Behind a robot's rear panel, one bracket has to carry the encoder battery, a circuit board and the harness clamp, so that all come out with the panel.

Measure y from the panel's middle and depth from its inner face, in mm.
- Panel: two M3 × 8 screws from outside at y 28.5, 28 apart in height; the panel is 4 thick.
- The assembly passes a window that ends at y 42 and is 66 high.
- Board: 46 deep × 44 high, two M3 screws at diagonal corners, 38 × 36 apart, the upper one nearer the panel, on 5 mm spacers.
- Clamp: two M4 standoffs, 36 apart in height, at depth 61.5, pointing toward the middle. They are screwed on from the outer side.
- Battery holder: 17.5 × 42, two M3 screws 34 apart.
- Depth available: 95.
- The harness pulls and twists on the standoffs.
- 300 a year, indoors.

Everything here can sit on one wall that stands off the panel, so the part is an L: one bend in 3 mm mild steel, laser cut and zinc plated. It is 50 mm wide and reaches 88 mm deep.

The short leg lies on the panel and holds two M3 threads, so no nut is needed in a place no spanner reaches. The long leg's outer face is at y 40, only 2 mm inside the window's edge. That rules out screw heads on that side, so the standoff holes are countersunk.

Along the leg come the board, centred at depth 30.5, then the clamp at 61.5, and the battery holder at 78.5, near the open end. Board and holder screw into threads in the sheet. Three millimetres gives M3 six turns and keeps the leg stiff under the harness.

The part in CadQuery (millimetres):

```python
"""Battery tray. x is the brief's y, y is height from the tray's middle, and z = 0 is the panel's inner face, with depth along -z."""

import cadquery as cq

CLEAR = {3: 3.4, 4: 4.5, 5: 5.5, 6: 6.6, 8: 9.0}

BRACKET = 3
TRAY_X, TRAY_WIDTH = 28.5, 50
TRAY = [(TRAY_X - 7, -BRACKET / 2), (TRAY_X + 10, -BRACKET / 2), (TRAY_X + 10, -88)]  # middle line, as (x, z): along the panel, then inward from it
TRAY_SCREWS = [(TRAY_X, y) for y in (-14, 14)]
BOARD_SCREWS = [(-19, -18), (19, 18)]
TRAY_BOARD, TRAY_CLAMP, TRAY_CELL = 29, 60, 77  # along the tray's long leg
CLAMP_SPAN = 36
CLAMP_SCREWS = [(TRAY_CLAMP, side * CLAMP_SPAN / 2) for side in (-1, 1)]
CELL_SCREWS = [(TRAY_CELL, y) for y in (-17, 17)]

(start_x, _), (corner_x, corner_z), (_, end_z) = TRAY
outer_x, inner_x = corner_x + BRACKET / 2, corner_x - BRACKET / 2

# Outer face of the long leg, with x running inward from the corner of the middle line
long_leg = cq.Plane(origin=(outer_x, 0, corner_z), xDir=(0, 0, -1), normal=(1, 0, 0))

# Sheet bent about y with an inside radius of one thickness
tray = (
    cq.Workplane("XZ")
    .polyline([
        (start_x, 0), (outer_x, 0), (outer_x, end_z),
        (inner_x, end_z), (inner_x, -BRACKET), (start_x, -BRACKET),
    ])
    .close()
    .extrude(TRAY_WIDTH / 2, both=True)
    .edges("|Y and >X and >Z")
    .fillet(2 * BRACKET)
    .edges(cq.selectors.NearestToPointSelector((inner_x, 0, -BRACKET)))
    .fillet(BRACKET)
)

tray = (
    tray.copyWorkplane(cq.Workplane("XY"))
    .pushPoints(TRAY_SCREWS)
    .hole(3)
    .copyWorkplane(cq.Workplane(long_leg))
    .pushPoints([(TRAY_BOARD - x, y) for x, y in BOARD_SCREWS] + CELL_SCREWS)
    .hole(3)
    .copyWorkplane(cq.Workplane(long_leg))
    .pushPoints(CLAMP_SCREWS)
    .cskHole(CLEAR[4], 9, 90)
)

result = tray
```
